Please design the rigid half-shell that holds a wearer's upper arm against the reaction of an elbow drive. Measure x from the elbow axis toward the shoulder, and height from the shell's flat back.

A steel bracket lies on the back, with M4 threads at x = 60 and 146 and 5.2 mm peg holes at 90 and 132. M3 screws with 5.7 mm heads must pass through at 75 and 160 to a battery pack behind. A 45 × 2 mm strap closes the front near x = 130. Harness posts of 5 mm go at x = 187, with their seat 15 mm out from the back, and at x = 173 on the outer wing, 78.5 mm up.

The arm is up to 360 mm round, on 4 mm padding. The wing next to the trunk must stay shoulderward of a line from x = 35 at the back to x = 98 at 55 mm up, for finger clearance. The drive reacts with 7 N·m and 33 N at the elbow, which can put 166 N on the strap. 3,000 a year.

A trough with slots, pegs and a boss, 3,000 times a year, is a moulding job; ABS is tough enough and wipes clean. The core forms the inside, and slides form the wing slots and the post hole.

The wall is 3 mm, with a 16 mm flat for the bracket and 43 mm outer radii into the wings. The wings flare 1° inside and 3° outside, which gives draft and thickens them to over 4 mm at the outer strap bar. That bar is 6 mm wide. With half the strap's 166 N spread over a 57 mm slot and both ends built in, 83 × 57 / 12 = 394 N·mm gives about 15 MPa.

The trunk-side wing is cut back behind the clearance line, so its slot is shorter, 49 mm, and its bar is 7 mm wide.

Two pegs 1.5 mm high locate the shell on the bracket. The pack's screws pass through 7 mm holes. The rear post stands on a hollow 15 mm boss, so its head stays off the arm.

The model, in CadQuery:

```python
"""Shell. x runs from the elbow axis toward the shoulder. The flat back lies at y = -28.5, so a height from the back is y + 28.5; the outer wing is at +z."""

import math
import cadquery as cq

FAR = 400  # beyond every piece
ARM_Z = 56  # reach of the outline and the wing cuts to each side of z = 0, beyond both wings
SHELL_BACK_Y, SHELL_FLAT, SHELL_R, SHELL_WALL = -28.5, 16, 43, 3
SHELL_FLARE, WING_FLARE = 1, 3  # inside and outside: the wings thicken to 4.4 at the outer strap bar, and to 3.4 at the trunk-side one
SHELL_OUTLINE, SHELL_CORNER = [(45, SHELL_BACK_Y), (215, SHELL_BACK_Y), (191, 63), (76, 49.5)], 21
SHELL_SLOT, SHELL_SLOT_L, SHELL_SLOT_W, SHELL_SLOT_TURN = (130, 48), 57, 3.5, 6  # it leaves a bar of 6
UNDER_OUTLINE, UNDER_CORNER, UNDER_SLOT, UNDER_SLOT_L = [(38, -30), (222, -30), (194, 36), (98, 26)], 12, (128, 20.2), 49  # a bar of 7
SHELL_SCREWS_X, PACK_FIXINGS_X = (60, 146), (75, 160)  # shell into the tapped bracket; bracket into the pack
PEGS_X, PEG_D, PEG_H = (90, 132), 5, 1.5  # shell and pack each stand on two pegs in the bracket
FRONT_TAB = (173, 50)
REAR_TAB_X = 187
REAR_BOSS_D, REAR_BOSS_H = 17, 15
POST_HOLE = 5.1

SHELL_BACK = cq.Workplane("XZ", origin=(0, SHELL_BACK_Y, 0))  # z outward


def rounded(points, radii, height):
    """A polygonal block from z = 0 with round upright corners; radii holds one for each point."""
    block = cq.Workplane("XY").polyline(points).close().extrude(height)
    for (x, y), radius in zip(points, radii):
        if radius:
            block = block.edges(cq.selectors.NearestToPointSelector((x, y, height / 2))).fillet(radius)
    return block


def pegs(xs, d, z0, z1, draft):
    """Round bosses or core pins on the shell's back, d across at z1 and widening back to z0."""
    length = z1 - z0
    peg = cq.Solid.makeCone(d / 2 + length * math.tan(math.radians(draft)), d / 2, length, cq.Vector(0, 0, z0))
    return SHELL_BACK.pushPoints([(x, 0) for x in xs]).eachpoint(lambda loc: peg.moved(loc), True)


def shell_trough(inset):
    """The solid that the shell wraps, along x; z = 0 is the limb's mid-plane."""
    flare = math.radians(SHELL_FLARE if inset else WING_FLARE)
    back, r = SHELL_BACK_Y + inset, SHELL_R - inset
    arc_y, arc_z = back + r * (1 - math.sin(flare)), SHELL_FLAT / 2 + r * math.cos(flare)
    wing_y, wing_z = arc_y + 100 * math.cos(flare), arc_z + 100 * math.sin(flare)
    return (
        cq.Workplane("YZ")
        .moveTo(wing_y, -wing_z)
        .lineTo(arc_y, -arc_z)
        .tangentArcPoint((back, -SHELL_FLAT / 2), relative=False)
        .lineTo(back, SHELL_FLAT / 2)
        .tangentArcPoint((arc_y, arc_z), relative=False)
        .lineTo(wing_y, wing_z)
        .close()
        .extrude(FAR)
    )


def wing_slot(centre, length, depth):
    return cq.Workplane("XY").pushPoints([centre]).slot2D(length, SHELL_SLOT_W, SHELL_SLOT_TURN).extrude(depth)


def rear_boss(inset):
    return pegs([REAR_TAB_X], REAR_BOSS_D - 2 * inset, -1 - 1.5 * inset, REAR_BOSS_H - inset, 3)


outline = rounded(SHELL_OUTLINE, [0, 0, SHELL_CORNER, SHELL_CORNER], 2 * ARM_Z).translate((0, 0, -ARM_Z))
cut_back = (
    cq.Workplane("XY")
    .rect(2 * FAR, 2 * FAR)
    .extrude(-ARM_Z)
    .cut(rounded(UNDER_OUTLINE, [0, 0, SHELL_CORNER, UNDER_CORNER], -ARM_Z))
)
shell = (
    shell_trough(0)
    .intersect(outline)
    .cut(cut_back)
    .union(rear_boss(0))
    .cut(shell_trough(SHELL_WALL))
    .cut(rear_boss(SHELL_WALL))
)

# The strap slot and tab post's hole of the wing outside the arm, and the slot of the one inside it.
shell = (
    shell.cut(wing_slot(SHELL_SLOT, SHELL_SLOT_L, ARM_Z))
    .cut(cq.Workplane("XY").pushPoints([FRONT_TAB]).circle(POST_HOLE / 2 + 0.1).extrude(ARM_Z))
    .cut(wing_slot(UNDER_SLOT, UNDER_SLOT_L, -ARM_Z))
)

shell = shell.union(pegs(PEGS_X, PEG_D - 0.2, 0, PEG_H, 4))
for xs, d in ((SHELL_SCREWS_X, 4.5), (PACK_FIXINGS_X, 7), ([REAR_TAB_X], POST_HOLE)):  # the pack's screws pass right through
    shell = shell.cut(SHELL_BACK.pushPoints([(x, 0) for x in xs]).circle(d / 2).extrude(FAR, both=True))

result = shell
```
